A drone's arm folds down about a pin under its tube, and a thumb-operated latch on top must keep it open on the ground, holding up to 400 N in a hard landing; 360 a year. With the joint's butt faces as zero and heights from the axis of the 45 mm arm, the moving side has an ear 15.6 mm wide and 29 mm long, its top flat at 37 mm for the first 14 mm and then falling 3 mm to its end, with a 4.1 mm pivot hole 22 mm out and 30.5 mm up, and a 7.5 mm coil spring 44 mm out that needs a seat 38 mm up. The fixed side has a catch 10 mm wide and 32 mm high, with a set screw facing inward at -7.5 mm and 28.5 mm up; the latch should close by itself.

A rocking lever does it: a hook at one end, the thumb at the other, and the spring under the thumb end. It is milled from 6061-T6, 91 mm long, 24 wide and 14 high.

A pocket 16 mm wide straddles the ear with 0.2 mm each side, and its roof at 37 mm rests on the ear, which sets the closed position. The pocket's front wall is the hook, 7.4 mm thick. It stands 0.05 mm from the set screw, which is then turned out to remove the play.

The pull passes 2 mm below the pivot with the hook 29.5 mm away, a slope of 4 degrees, so friction and the spring keep it shut.

A 5.5 mm ramp on the nose rides up over the catch. The tail's underside is sloped so that it meets the arm after about 12 degrees, when the hook is 1 mm clear, or 0.8 mm with the pivot's play against it. The 4.5 mm cross hole turns on the ends of a 4 mm spring pin, which the ear's 4.1 mm hole grips. The pin is 4.2 to 4.4 mm across when free, so a 4 mm cross hole would grip its ends too and keep the latch from closing by itself. The play lets the hook shift by up to 0.2 mm, which the set screw takes up.

The model, in build123d:

```python
"""Fold latch."""

from build123d import *

SLOT_R = 3
CATCH_L = 7
CATCH_SCREW_OUT = 0.5
LATCH_X = 22
LATCH_Z = 30.5
PIVOT_HOLE = 4.5  # turns on the ends of a 4 mm spring pin, up to 4.4 across when free; the ear grips its middle
LATCH_NOSE, LATCH_TAIL, LATCH_W, LATCH_LOW, LATCH_TOP, LATCH_CORNER, LATCH_EDGE = -15, 76, 24, 27, 41, 6, 4
LATCH_RAMP, LATCH_KNEE, LATCH_TAIL_LOW = 5.5, 32, 33.6
POCKET_W, POCKET_BACK, POCKET_ROOF, HOOK_PLAY = 16, 36, 37, 0.05
POCKET_L = POCKET_BACK + CATCH_L + CATCH_SCREW_OUT + HOOK_PLAY
SPRING_X = 44
SPRING_ROOF = 38
SPRING_POCKET = 9
HIGH = (Align.CENTER, Align.CENTER, Align.MAX)

with BuildPart() as latch:
    with BuildSketch(Plane.XY.offset(LATCH_LOW)):
        with Locations((LATCH_NOSE, 0)):
            RectangleRounded(LATCH_TAIL - LATCH_NOSE, LATCH_W, LATCH_CORNER, align=(Align.MIN, Align.CENTER))
    extrude(amount=LATCH_TOP - LATCH_LOW)
    fillet(latch.edges().group_by(Axis.Z)[-1], LATCH_EDGE)
    with BuildSketch(Plane.XZ):  # the nose rides up over the catch; the tail stops on the arm
        Polygon((LATCH_NOSE, LATCH_LOW), (LATCH_NOSE + LATCH_RAMP, LATCH_LOW), (LATCH_NOSE, LATCH_LOW + LATCH_RAMP), align=None)
        Polygon((LATCH_KNEE, LATCH_LOW), (LATCH_TAIL, LATCH_LOW), (LATCH_TAIL, LATCH_TAIL_LOW), align=None)
    extrude(amount=LATCH_W, both=True, mode=Mode.SUBTRACT)
    with BuildSketch(Plane.XY.offset(POCKET_ROOF)):
        with Locations((POCKET_BACK, 0)):
            RectangleRounded(POCKET_L, POCKET_W, SLOT_R, align=(Align.MAX, Align.CENTER))
    extrude(amount=-LATCH_LOW, mode=Mode.SUBTRACT)
    with Locations((SPRING_X, 0, SPRING_ROOF)):
        Cylinder(SPRING_POCKET / 2, LATCH_LOW, align=HIGH, mode=Mode.SUBTRACT)
    with Locations(Location((LATCH_X, 0, LATCH_Z), (90, 0, 0))):
        Hole(PIVOT_HOLE / 2)

result = latch.part
```
